At one end of a servo motor's stator, this part keeps twelve coils of 0.4 mm wire off the steel and carries the ring-shaped board that connects them. From the stack's end face z = 0, it meets twelve teeth 3.8 mm wide between a 29.2 mm bore, with slot mouths of 2.1 mm, and slot floors 24.2 mm from the axis, three 1.4 mm holes on a 51 mm circle in line with teeth, and 0.2 mm slot liners that run on to z = 1; the board, 53 mm across and 1 mm thick, lies at z = 4.9 with holes for twelve 0.8 mm terminal pins on a 50.4 mm circle, one behind each tooth, and a 1.3 mm hole for a locating peg at x = 24.8, y = 3.5, where x runs along a tooth. Three phase leads, 1 mm thick and 3 mm apart, pass midway between two pins, the housing bore is 54 mm, the winding may reach 130 °C, and 40,000 are needed a year.

Heat, live wire and fine detail point to flame-retardant, glass-filled PBT, moulded round the terminal pins. A 1 mm plate repeats the outline of teeth and slots, so the liners pass through it. Three tapered pegs, 1.3 mm across and 2 mm long, enter the stack.

The outer rim, 52.6 mm across, holds the end turns in and rises to z = 4.9 as the board's seat. Inner cheeks 2.5 mm high keep the wire out of the bore. Each pin is held in the rim from z = 1 to 3.3. Above that, a notch 2.4 mm wide bares it, so the winder can wrap the coil's end round it below the board.

An 8 mm gap in the rim passes the three leads. One small peg on top clocks the board. The mould parts on the stack face, with the pegs in its core.

The part in CadQuery (millimetres):

```python
"""Rear insulator."""

import math
import cadquery as cq

STACK_END = 41.5
SLOTS = 12
STATOR_TURN = 12  # brings the phase leads between two terminal pins
TOOTH_W = 3.8
TIP_BACK = 15.5
YOKE_FACE = 24.2
MOUTH_W = 2.1
SLOT_R = 0.45
TIP_R = 0.3
LINER_PLAY = 0.02
END_PLATE_T = 1
END_PLATE_D = 52.6
END_BORE = 29.4
CHEEK_D = 31.4
CHEEK_H = 2.5
STACK_PEG_CIRCLE = 51
STACK_PEG = (1.3, 2)
TERMINAL_R = 25.2
TERMINAL_D = 0.8
TERMINAL_FOOT = 1
WRAP_AT = 3.3
WRAP_NOTCH_W = 2.4
STAR_BOARD_AT = 46.4
STAR_BOARD_T = 1
STAR_PEG, STAR_PEG_D = (24.8, 3.5), 1.1  # one peg clocks the board
LEAD_GAP_W = 8
COVER_DRAFT = 0.6
POWER_X = 2.8
POWER_PITCH = 3
PLASTIC_DRAFT = 1


def polar(radius, angle):
    return radius * math.cos(math.radians(angle)), radius * math.sin(math.radians(angle))


def circle_of(diameter, count, angle=0):
    return [polar(diameter / 2, angle + 360 * k / count) for k in range(count)]


def slope(length, angle):
    return length * math.tan(math.radians(angle))


STACK_HOLES = circle_of(STACK_PEG_CIRCLE, 3)
PHASE_X = [POWER_X + (k - 1.5) * POWER_PITCH for k in range(3)]  # U, V, W


def turned(points):
    return cq.Workplane("XZ").polyline(points).close().revolve(360, (0, 0), (0, 1))


def core_pin(diameter, height, angle=PLASTIC_DRAFT):
    """A round pin or boss that narrows from z = 0 to its height, up or down."""
    return turned([(0, 0), (diameter / 2, 0), (diameter / 2 - slope(abs(height), angle), height), (0, height)])


HALF_PITCH = 180 / SLOTS


def slot_cutter():
    """A slot with its mouth, its middle on +x."""
    cos_half = math.cos(math.radians(HALF_PITCH))

    def flank(x):
        y = TOOTH_W / 2
        return polar(math.hypot(x, y), HALF_PITCH - math.degrees(math.atan2(y, x)))

    half = [
        (TIP_BACK - 3, MOUTH_W / 2),
        (TIP_BACK / cos_half - slope(MOUTH_W / 2, HALF_PITCH), MOUTH_W / 2),
        flank(TIP_BACK),
        flank(YOKE_FACE),
    ]
    outline = half + [(YOKE_FACE / cos_half, 0)] + [(x, -y) for x, y in reversed(half)]
    lips = cq.selectors.BoxSelector(
        (TIP_BACK - 0.5, -MOUTH_W / 2 - 0.1, 0), (TIP_BACK + 0.5, MOUTH_W / 2 + 0.1, CHEEK_H)
    )
    return (
        cq.Workplane("XY")
        .polyline(outline)
        .close()
        .extrude(CHEEK_H)
        .edges("|Z")
        .filter(lambda e: abs(abs(e.Center().y) - MOUTH_W / 2) > 0.01)
        .fillet(SLOT_R)
        .edges("|Z")
        .edges(lips)
        .fillet(TIP_R)
    )


def yoke_outline(flat_r):
    """The corners of the yoke's inside, which has a flat behind each tooth."""
    return circle_of(2 * flat_r / math.cos(math.radians(HALF_PITCH)), SLOTS, HALF_PITCH)


def insulator(rim_h):
    """z = 0 lies on the stack, in whose holes three pegs locate it. The plate covers the stack's end; rim and cheeks keep the end turns on the teeth."""
    room_r = YOKE_FACE + LINER_PLAY
    room = (
        cq.Workplane("XY", origin=(0, 0, END_PLATE_T))
        .polyline(yoke_outline(room_r))
        .close()
        .workplane(offset=rim_h)
        .polyline(yoke_outline(room_r + slope(rim_h, COVER_DRAFT)))
        .close()
        .loft(ruled=True)
    )
    cheek = cq.Workplane("XY").circle(CHEEK_D / 2).extrude(CHEEK_H)
    bore = cq.Workplane("XY").circle(END_BORE / 2).extrude(rim_h, both=True)
    slots = cq.Workplane("XY").polarArray(0, HALF_PITCH, 360, SLOTS).eachpoint(slot_cutter().val())
    body = core_pin(END_PLATE_D, rim_h, COVER_DRAFT).cut(room).union(cheek).cut(bore).cut(slots)
    for x, y in STACK_HOLES:
        body = body.union(core_pin(STACK_PEG[0], -STACK_PEG[1], 3).translate((x, y, 0)))
    return body


BOARD_H = STAR_BOARD_AT - STACK_END


def make_rear_insulator():
    """Its rim carries the connection board, and behind each tooth a terminal pin, which is moulded in."""
    lead_gap = (
        cq.Workplane("XY", origin=(PHASE_X[1], YOKE_FACE + 1, END_PLATE_T))
        .rect(LEAD_GAP_W, 6)
        .extrude(BOARD_H, taper=-PLASTIC_DRAFT)
        .rotate((0, 0, 0), (0, 0, 1), -STATOR_TURN)
    )
    notches = (
        cq.Workplane("XY", origin=(0, 0, WRAP_AT))
        .polarArray(TERMINAL_R, 0, 360, SLOTS)
        .rect(4, WRAP_NOTCH_W)
        .extrude(BOARD_H)
    )
    terminals = (
        cq.Workplane("XY", origin=(0, 0, WRAP_AT))
        .polarArray(TERMINAL_R, 0, 360, SLOTS)
        .circle(TERMINAL_D / 2)
        .extrude(-(WRAP_AT - TERMINAL_FOOT))
    )
    star_peg = core_pin(STAR_PEG_D, STAR_BOARD_T + 0.3, 5).translate((*STAR_PEG, BOARD_H))
    return insulator(BOARD_H).cut(lead_gap).cut(notches).cut(terminals).union(star_peg)


result = make_rear_insulator()
```
